- Holds one microphone capsule in the skin of a robot's spherical listening head, facing outward.
- Sits in a rubber grommet: 11 mm bore, 17 mm outside, 6 mm long. Datum: the grommet's outer face.
- The capsule, 6 mm across and 5 mm long, comes in a soft sleeve 8.2 mm across and 6 mm long.
- The capsule's front should be close to the outer surface, with nothing over it.
- A 3 mm screened lead is soldered to the capsule's back and leaves inward. A pull on it must not reach the solder.
- It is pushed in from outside, and must come out the same way for repair.
- Free space inside the head. Indoors, no load beyond handling.
- Four per robot, 120 a year.

This is a small round plug with a stepped bore, so I turn it from black ABS bar. ABS can be turned to these thin walls, insulates the capsule and takes glue well.

The shank is 11.4 mm in an 11 mm grommet. That squeezes the rubber by 0.2 mm all round, which holds the plug but lets it be pulled out. A 1 mm chamfer leads it in. A 16 mm face, 2 mm thick, stops it on the grommet and stays inside the grommet's edge. The face is rounded at 1.2 mm, so it presents no sharp step to the sound.

From the front, an 8 mm pocket takes the sleeve over its full 6 mm, with a light squeeze and a 1.7 mm wall. Behind it, a 5 mm bore gives the solder joints 4 mm of room. The last 6 mm is bored to 3.1 mm, and the lead is glued there, so that a pull ends in the holder. These three steps set the shank's length of 14 mm.

That joint decides the material. Acetal cuts more cleanly, but glue hardly grips it, and the bore is smooth, so a pull could slide the lead and reach the solder. In ABS the glue holds.

CAD program (FreeCAD, mm):

```python
"""Microphone holder."""

import FreeCAD as App
import Part
from FreeCAD import Vector

MIC_FACE_D = 16
MIC_SHANK = 11.4
MIC_SLEEVE_D = 8
MIC_SLEEVE_L = 6
MIC_SHANK_L, MIC_SOLDER_ROOM, MIC_LEAD_D = 14, 8, 3


def disc(d, z0, z1):
    """A round boss or bore between two heights."""
    return Part.makeCylinder(d / 2, abs(z1 - z0), Vector(0, 0, min(z0, z1)))


def rims(piece, *circles):
    """The round edges with these diameters and heights."""
    return [e for e in piece.Edges if isinstance(e.Curve, Part.Circle) for d, z in circles if abs(e.Curve.Radius - d / 2) < 0.01 and abs(e.Curve.Center.z - z) < 0.01]


holder = disc(MIC_FACE_D, 0, 2)
holder = holder.fuse(disc(MIC_SHANK, -MIC_SHANK_L, 0)).removeSplitter()
holder = holder.cut(disc(MIC_SLEEVE_D, 2 - MIC_SLEEVE_L, 2))
holder = holder.cut(disc(5, -MIC_SOLDER_ROOM, 0))
holder = holder.cut(disc(MIC_LEAD_D + 0.1, -MIC_SHANK_L, 0))  # the lead is glued in here, to keep a pull off its solder: ABS, as glue hardly grips acetal
holder = holder.makeFillet(1.2, rims(holder, (MIC_FACE_D, 2)))
holder = holder.makeChamfer(1, rims(holder, (MIC_SHANK, -MIC_SHANK_L)))

result = holder
Part.show(result)
```
